Each tool holder must stay identifiable for its whole life, in coolant and under wiping. The marking goes on the flat top side of a steel flange.
- The side is 86 mm wide between its corner chamfers and 21.5 mm high, from the turret face up to a joint that must stay free.
- A key slot opens in the middle of its lower edge, 18 mm wide and 5.5 high. The key ends 0.5 mm inside the surface.
- Two holes for 2 mm grooved drive pins are 35 mm apart and 11.5 mm above the turret face. The pins' heads are 1.2 mm high.
- Plate and heads together may stand out by 3 mm at most.
- 1,000 a year, with text that changes between batches.

Nothing loads this part, so a thin flat plate will do. I choose 0.8 mm aluminium 5052, laser-cut, tumbled and anodised against coolant. Laser cutting needs no tool at 1,000 a year.

The plate is 41 x 16 mm with 0.5 mm corner radii. Centred on the pins, it covers from 3.5 to 19.5 mm above the turret face and stays 2 mm short of the joint. Its lower edge bridges the top 2 mm of the key slot, which is harmless because the key ends inside the surface.

Two 2.5 mm holes, 35 mm apart, give the 2 mm pins some play. With their heads the plate stands out 2 mm. The face between the pins is left plain for the marking.

The model, in FreeCAD:

```python
"""Nameplate. The origin is midway between the pins, 11.5 mm above the turret face; the back lies on the flange at z = 0."""

import FreeCAD as App
import Part
from FreeCAD import Vector

PLATE_L = 41
PLATE_W = 16
PLATE_T = 0.8
PLATE_CORNER = 0.5
PLATE_HOLE = 2.5
RIVET_SPAN = 35
RIVETS = [(x * RIVET_SPAN / 2, 0) for x in (-1, 1)]

plate = Part.makeBox(PLATE_L, PLATE_W, PLATE_T, Vector(-PLATE_L / 2, -PLATE_W / 2, 0))
corners = [
    e
    for e in plate.Edges
    if abs(e.Vertexes[0].X - e.Vertexes[1].X) < 1e-6
    and abs(e.Vertexes[0].Y - e.Vertexes[1].Y) < 1e-6
]
plate = plate.makeFillet(PLATE_CORNER, corners)

holes = [Part.makeCylinder(PLATE_HOLE / 2, PLATE_T + 2, Vector(x, y, -1)) for x, y in RIVETS]
plate = plate.cut(holes)

result = plate
Part.show(result)
```
